An upright servo motor on a robot's turret needs a housing that keeps water out and carries a circuit board above the motor. Heights run from the turret's rim; x is forward and y left of the turning axis. The motor stands at x −164, y −44, is 172 mm in diameter and 172 mm high, and its plugs reach 106 mm forward. The rim's opening spans x −288 to −36 and y −141 to 49, with its rear right corner cut off. M6 threads lie at (−278, −72), (−278, −16), (−58, −135) and (−58, 41). A lid with six M5 screws closes the top at 195 mm. The board has M3 holes 60 × 130 mm apart, centred at (−135, −47). An arm sweeps past at y 65, and a wall stands at x −22. Make 300 yearly.

A tall open frame with bosses inside is a casting's shape, and for 300 a year a sand pattern is the cheapest tool for it. A356 keeps it light on the turning turret. The walls are 7 mm and lean in 3.5 mm over the height, so the pattern draws.

The M6 screws stand inside, in bosses of 28 mm, with their heads 24 mm above the rim. They are reached from the open top, and no screw hole leads outside. A bridge 76 mm wide and 9 mm thick crosses the top to carry the board, 14 mm above the motor.

The two rear corners are cut. On the left that would uncover the rim's opening, so a low corner piece, 80 mm high, closes it. The left side lies at y 60, 5 mm clear of the arm.

The part in build123d (millimetres):

```python
"""Motor box. The turret's rim, on which it stands, lies at z = 375."""

from dataclasses import dataclass
from functools import cache
from math import atan2, copysign, cos, pi, radians, sin, tan
from build123d import *

PITCH = {3: 0.5, 4: 0.7, 5: 0.8, 6: 1, 8: 1.25, 10: 1.5, 12: 1.75, 16: 2, 20: 2.5}  # ISO 261
CLEARANCE = {3: 3.4, 4: 4.5, 5: 5.5, 6: 6.6, 8: 9, 10: 11, 12: 13.5, 16: 17.5, 20: 22}  # ISO 273
CAP_HEAD = {3: (5.5, 2.5), 4: (7, 3), 5: (8.5, 4), 6: (10, 5), 8: (13, 6), 10: (16, 8), 12: (18, 10), 16: (24, 14), 20: (30, 17)}  # ISO 4762: head, key
CUT = Mode.SUBTRACT
ALONG = {"X": Vector(1, 0, 0), "Y": Vector(0, 1, 0), "Z": Vector(0, 0, 1)}
CENTRE = (0, 0)


def plane(axis, level):
    """The sketch plane square to an axis. Its coordinates are y, z for X; x, z for Y; x, y for Z."""
    return {"X": Plane.YZ.offset(level), "Y": Plane.XZ.offset(-level), "Z": Plane.XY.offset(level)}[axis]


def spot(axis, at, level):
    return plane(axis, level).from_local_coords((*at, 0))


def polar(radius, angle, at=CENTRE):
    return at[0] + radius * cos(radians(angle)), at[1] + radius * sin(radians(angle))


def circle_of(count, diameter, start=0, at=CENTRE):
    return [polar(diameter / 2, start + 360 * k / count, at) for k in range(count)]


def stand(axis, at, level, way=1, turn=0):
    """The place of a round part: its z along the axis (way -1: against it), its x at the angle turn."""
    return Location(Plane(spot(axis, at, level), spot(axis, polar(1, turn), 0), ALONG[axis] * way))


def oblong(u0, u1, v0, v1, radius=0):
    return [(u0, v0, radius), (u1, v0, radius), (u1, v1, radius), (u0, v1, radius)]


def outline(corners, inset=0):
    """A sketch through corners (u, v) or (u, v, radius), anticlockwise; inset moves all its sides inward."""
    points, runs = [Vector(*c[:2]) for c in corners], []
    for k, (corner, point) in enumerate(zip(corners, points)):
        come, go = (point - points[k - 1]).normalized(), (points[(k + 1) % len(points)] - point).normalized()
        bend = atan2(come.cross(go).Z, come.dot(go))
        inward = ALONG["Z"].cross(come + go).normalized()
        point += inward * (inset / cos(bend / 2))
        if len(corner) > 2 and corner[2]:
            radius = copysign(corner[2], bend) - inset
            leg = radius * tan(bend / 2)
            runs.append([point - come * leg, point + inward * (radius / cos(bend / 2) - radius), point + go * leg])
        else:
            runs.append([point])
    return joined(runs)


def joined(runs):
    edges = []
    for run, after in zip(runs, runs[1:] + runs[:1]):
        if len(run) == 3:
            edges.append(Edge.make_three_point_arc(*run))
        if (after[0] - run[-1]).length > 1e-6:
            edges.append(Edge.make_line(run[-1], after[0]))
    return Face(Wire(edges))


def disc(diameter, at=CENTRE):
    return Face(Wire.make_circle(diameter / 2, Plane((*at, 0))))


def prism(sketches, axis, start, end, mode=Mode.ADD):
    """Extrudes one sketch or several between two levels."""
    sketches = sketches if isinstance(sketches, list) else [sketches]
    extrude([plane(axis, start) * sketch for sketch in sketches], abs(end - start), ALONG[axis] * copysign(1, end - start), mode=mode)


def tapered(axis, *sections, mode=Mode.ADD):
    """Lofts straight from one (level, sketch) to the next."""
    loft([plane(axis, level) * sketch for level, sketch in sections], ruled=True, mode=mode)


def turned(profile, axis="Z", spots=(CENTRE,), mode=Mode.ADD):
    """Revolves corners (radius, level) or (radius, level, fillet) about the axis, at each spot."""
    half = Plane.XZ * outline(profile)
    add([stand(axis, at, 0, turn=90) * Solid.revolve(half, 360, Axis.Z) for at in spots], mode=mode)


def edges_at(part, axis, level):
    return [e for e in part.edges() if all(abs((e @ t).dot(ALONG[axis]) - level) < 0.01 for t in (0, 0.4, 1))]


@dataclass
class Holes:
    """A pattern of holes: drilled, reamed, flat (a counterbore), tapped (through) or blind (tapped, and drilled two pitches deeper)."""
    axis: str
    spots: list
    d: float
    mouth: float
    floor: float
    kind: str = "drilled"
    fine: float = 0

    @property
    def pitch(self):
        return self.fine or PITCH[self.d]

    @property
    def core(self):
        return round(self.d - self.pitch + 0.01, 1)

    @property
    def bottom(self):
        return self.floor + (copysign(2 * self.pitch, self.floor - self.mouth) if self.kind == "blind" else 0)

    @property
    def threads(self):
        return [{"male": False, "d": self.d, "pitch": self.pitch, "from": spot(self.axis, at, self.mouth), "to": spot(self.axis, at, self.floor)} for at in self.spots]

    def cut(self):
        run_out = [(self.core / 2, self.floor), (self.core / 2, self.bottom)] if self.kind == "blind" else []
        turned([(0, self.mouth), (self.d / 2, self.mouth), (self.d / 2, self.floor), *run_out, (0, self.bottom)], self.axis, self.spots, CUT)


@dataclass
class Bolts:
    """A pattern of ISO 4762 screws: their heads bear at the level seat, and the tapped piece begins at the level face."""
    name: str
    d: int
    length: int
    axis: str
    seat: float
    face: float
    spots: list

    @property
    def way(self):
        return copysign(1, self.face - self.seat)

    @property
    def copies(self):
        return copies(self.name, len(self.spots))

    def clear(self, mouth=None, floor=None):
        return Holes(self.axis, self.spots, CLEARANCE[self.d], self.seat if mouth is None else mouth, self.face if floor is None else floor)

    def sunk(self, mouth, d=None):
        return Holes(self.axis, self.spots, d or CAP_HEAD[self.d][0] + 1, mouth, self.seat, "flat")

    def faced(self):
        """Clearance holes through a cast flange, spot-faced 1 deep."""
        return self.sunk(self.seat - self.way * 1.5), self.clear()

    def tapped(self, through=None):
        if through is not None:
            return Holes(self.axis, self.spots, self.d, self.face, through, "tapped")
        return Holes(self.axis, self.spots, self.d, self.face, self.seat + self.way * (self.length + 2 * PITCH[self.d]), "blind")

    def placed(self, link):
        return [link * stand(self.axis, at, self.seat, -self.way) * make_cap_screw(self.d, self.length) for at in self.spots]


def machine(*features):
    for feature in features:
        feature.cut()


def copies(name, count):
    return [f"{name}-{k + 1}" for k in range(count)]


TUB_Z = 375
BOX_TOP = 570
MOTOR_BOX = [(-24, -154, 16), (-24, 60, 16), (-250, 60, 16), (-297, 10, 16), (-297, -96, 16), (-240, -154, 16)]
BOX_CORNER, BOX_CORNER_Z = oblong(-296, -226, -14, 59, 22), 455
BOX_SCREWS = Bolts("Motor box screw", 6, 35, "Z", TUB_Z + 24, TUB_Z, [(-278, -72), (-278, -16), (-58, -135), (-58, 41)])
BOX_SPOT_FACES = BOX_SCREWS.sunk(BOX_SCREWS.seat + 1, 14)
LID_SCREWS = Bolts("Lid screw", 5, 16, "Z", BOX_TOP + 8, BOX_TOP, [(-38, -140), (-38, 46), (-150, 49), (-286, 2), (-286, -90), (-150, -143)])
BOARD_AT = (-135, -47)
BOARD_T = 1.6
SPACER_H = 6
BOARD_HOLES = [(x, y) for x in (-30, 30) for y in (-65, 65)]
BOARD_SCREWS = Bolts("Board screw", 3, 16, "Z", BOX_TOP + SPACER_H + BOARD_T, BOX_TOP, [(BOARD_AT[0] + x, BOARD_AT[1] + y) for x, y in BOARD_HOLES])
SHELF_Z = BOX_TOP - 9


def mound(axis, foot, crown, radius):
    """A drafted body from one (level, sketch) to another, rounded at the second."""
    with BuildPart() as body:
        tapered(axis, foot, crown)
        fillet(edges_at(body, axis, crown[0]), radius)
    return body.part


@cache
def motor_box_skin():
    with BuildPart() as box:
        tapered("Z", (TUB_Z, outline(MOTOR_BOX)), (BOX_TOP, outline(MOTOR_BOX, 3.5)))
        add(mound("Z", (TUB_Z, outline(BOX_CORNER)), (BOX_CORNER_Z, outline(BOX_CORNER, 2)), 6))
    return box.part


def stepped(steps, bore=0, edge=0.5):
    """The profile of a shaft: its start, then (diameter, up to) for each step, with chamfered ends."""
    levels = [steps[0], *(level for _, level in steps[1:])]
    side = [(d / 2, z) for (d, end), start in zip(steps[1:], levels) for z in (start, end)]
    (r0, z0), (r1, z1) = side[0], side[-1]
    return [(bore / 2, z0), (r0 - edge, z0), (r0, z0 + edge), *side[1:-1], (r1, z1 - edge), (r1 - edge, z1), (bore / 2, z1)]


@cache
def motor_box_room():
    with BuildPart() as room:
        tapered("Z", (TUB_Z - 1, outline(MOTOR_BOX, 7)), (BOX_TOP + 1, outline(MOTOR_BOX, 10.5)))
        add(mound("Z", (TUB_Z - 1, outline(BOX_CORNER, 7)), (BOX_CORNER_Z - 7, outline(BOX_CORNER, 9)), 3))
        prism([disc(28, at) for at in BOX_SCREWS.spots], "Z", TUB_Z - 2, BOX_SCREWS.seat + 1, CUT)
        prism([disc(14, at) for at in LID_SCREWS.spots], "Z", BOX_TOP - 20, BOX_TOP + 2, CUT)
        prism(outline(oblong(BOARD_AT[0] - 38, BOARD_AT[0] + 38, -200, 100)), "Z", SHELF_Z, BOX_TOP + 2, CUT)  # the board's shelf
    return room.part


def hexagon(across):
    return outline(circle_of(6, across / cos(pi / 6)))


@cache
def make_cap_screw(d, length):
    head, key = CAP_HEAD[d]
    with BuildPart() as screw:
        turned(stepped([-length, (d, 0), (head, d)], edge=min(0.1 * d, 0.6)))
        prism(hexagon(key), "Z", 0.45 * d, d, CUT)
    return screw.part


with BuildPart() as box:
    add(motor_box_skin())
    add(motor_box_room(), mode=CUT)
    machine(BOX_SPOT_FACES, BOX_SCREWS.clear(), LID_SCREWS.tapped(), BOARD_SCREWS.tapped(SHELF_Z))

result = box.part
```
